- The threaded core of a screw cap that closes a motor's brush holder and clamps a contact disc.
- Datum: the holder's outer end face; depths run inward.
- Holder: brass, thread M16 × 1 from the face to 5.9 mm deep, then a plain 15 mm bore down to a floor at 7.5 mm.
- Contact disc on that floor: 14.6 mm across, 0.76 mm thick. It passes 7.1 A, or 30 A at peak, and needs lasting pressure.
- Insulating cap: 21 mm across, its underside 1.2 mm above the datum on a squeezed seal. It is 6.6 mm high, with a screwdriver slot 1.6 mm deep, and must neither turn on this part nor pull off.
- About 105 °C; removed at each brush change.
- Quantity: 6,000 a year.

Contact pressure has to last through heat, so metal carries it from thread to disc. Brass C360 matches the holder, grows with it and is turned complete from bar.

From the cap's underside to the disc is 1.2 + 7.5 − 0.76 = 7.94 mm, and the threaded body has exactly that length. It therefore bottoms on the disc as the seal reaches its squeeze.

The last 2 mm are a plain nose of 14.6 mm. It enters the 15 mm bore below the holder's thread, so the M16 thread never runs into its end.

On top stands a knurled boss, 9 mm across and 3 mm high, round which the cap is moulded. The knurl takes the turning torque. A neck of 7.5 mm, 1.1 mm wide, lets the plastic lock behind the boss against pulling off. The boss stays 2 mm below the floor of the screwdriver slot, so the live brass is covered.

The model, in build123d:

```python
"""Cap insert. Screws into the holder (SLEEVE below) and clamps the contact disc, brass on brass; its boss's knurl is drawn plain.
z = 0 is the cap's underside, 1.2 mm outside the holder's end face, and z runs outward."""

from build123d import *

SLEEVE_TO = 63
SLEEVE_FLOOR = 55.5
CAP_THREAD = 16
DISC_D = 14.6
DISC_T = 0.76
CAP_SEAL_T = 1.2
INSERT_NOSE_L, INSERT_BOSS_D, INSERT_BOSS_H, INSERT_NECK_D, INSERT_NECK_W = 2, 9, 3, 7.5, 1.1
BASE = (Align.CENTER, Align.CENTER, Align.MIN)
TOP = (Align.CENTER, Align.CENTER, Align.MAX)


def ring(bore, outside, height):
    with BuildPart() as part:
        with BuildSketch():
            Circle(outside / 2)
            Circle(bore / 2, mode=Mode.SUBTRACT)
        extrude(amount=height)
    return part.part


INSERT_L = SLEEVE_TO + CAP_SEAL_T - SLEEVE_FLOOR - DISC_T

with BuildPart() as insert:
    Cylinder(DISC_D / 2, INSERT_L, align=TOP)
    Cylinder(CAP_THREAD / 2, INSERT_L - INSERT_NOSE_L, align=TOP)
    Cylinder(INSERT_BOSS_D / 2, INSERT_BOSS_H, align=BASE)
    add(ring(INSERT_NECK_D, INSERT_BOSS_D + 1, INSERT_NECK_W), mode=Mode.SUBTRACT)

result = insert.part
```
